The track gearbox of a mower bolts to the inner face of a 3 mm steel side wall, which is too thin for it alone. Design the reinforcement on the wall's outer face.

Datum is the gearbox's output axis. Its 62 mm nose passes through the wall, and four M8 bolts sit at 84 mm along the machine by 76 mm high. Peak torque is 105 N m. The track pulls with 1,230 N, 90 mm outside the wall's inner face. When the mower drives ahead, this pull points to the rear and 59° below level.

An opening in the wall begins 82 mm above the axis. Below, the wall folds outward, and the bend ends 177 mm under the axis. The wall's rear edge is 119 mm behind at the bend, and 147 mm or more from 157 mm under the axis upward. A 4 mm gusset stands square to the wall 31 mm ahead of the axis, from 180 to 80 mm below it. We build 600 a year, and they work in mud and wet grass.

The track's pull tilts the gearbox with 1,230 × 0.09 = 111 N m. At 59° below level, 57 N m of this acts across the bolts' 84 mm spacing and 95 N m across their 76 mm, so the most loaded bolt takes 57 / (2 × 0.084) + 95 / (2 × 0.076), about 960 N. To spread that, I double the wall with a flat plate of the same 3 mm S235, laser-cut and welded on. Where the two act as one, twice the thickness brings the bending stress down to a quarter.

The plate reaches 53 mm above the axis, past the upper bolts but short of the wall's opening. It runs 175 mm down, to 2 mm above the bend, so the load goes into the stiff folded edge and not into the middle of the sheet. It extends 140 mm ahead and 97 mm behind, and the gusset stands on it.

A 62.5 mm bore clears the nose, and four 9 mm holes repeat the bolt pattern. The upper corners are cut off at a slant, where there are no bolts, and all corners have a 4 mm radius.

The part in build123d (millimetres):

```python
"""Motor plate. x points to the rear and y up; the gearbox's output axis, the brief's datum, is at SPROCKET and not at the origin."""

from build123d import *

CLEAR = {3: 3.4, 4: 4.5, 5: 5.5, 6: 6.6, 8: 9, 10: 11, 12: 13, 20: 20.5}
SIDE_T = 3
MOTOR_PLATE = ((113, 166), (350, 166), (350, 290), (305, 394), (200, 394), (113, 350))
SPROCKET = (253, 341)
GEARBOX_NOSE = (62, 52)
GEARBOX_BOLTS = (84, 76)
CUT = Mode.SUBTRACT


def both(sizes):
    return [sign * size for size in sizes for sign in (-1, 1)]


GEARBOX_HOLES = [(u, v) for u in both([GEARBOX_BOLTS[0] / 2]) for v in both([GEARBOX_BOLTS[1] / 2])]


def gearbox_seat():
    """The holes for a gearbox's nose and bolts."""
    with BuildSketch() as holes:
        with Locations(SPROCKET):
            Circle(GEARBOX_NOSE[0] / 2 + 0.25)
            with Locations(*GEARBOX_HOLES):
                Circle(CLEAR[8] / 2)
    return holes.sketch


with BuildPart() as plate:
    with BuildSketch() as outline:
        Polygon(*MOTOR_PLATE, align=None)
        fillet(outline.vertices(), 4)
        add(gearbox_seat(), mode=CUT)
    extrude(amount=SIDE_T)

result = plate.part
```
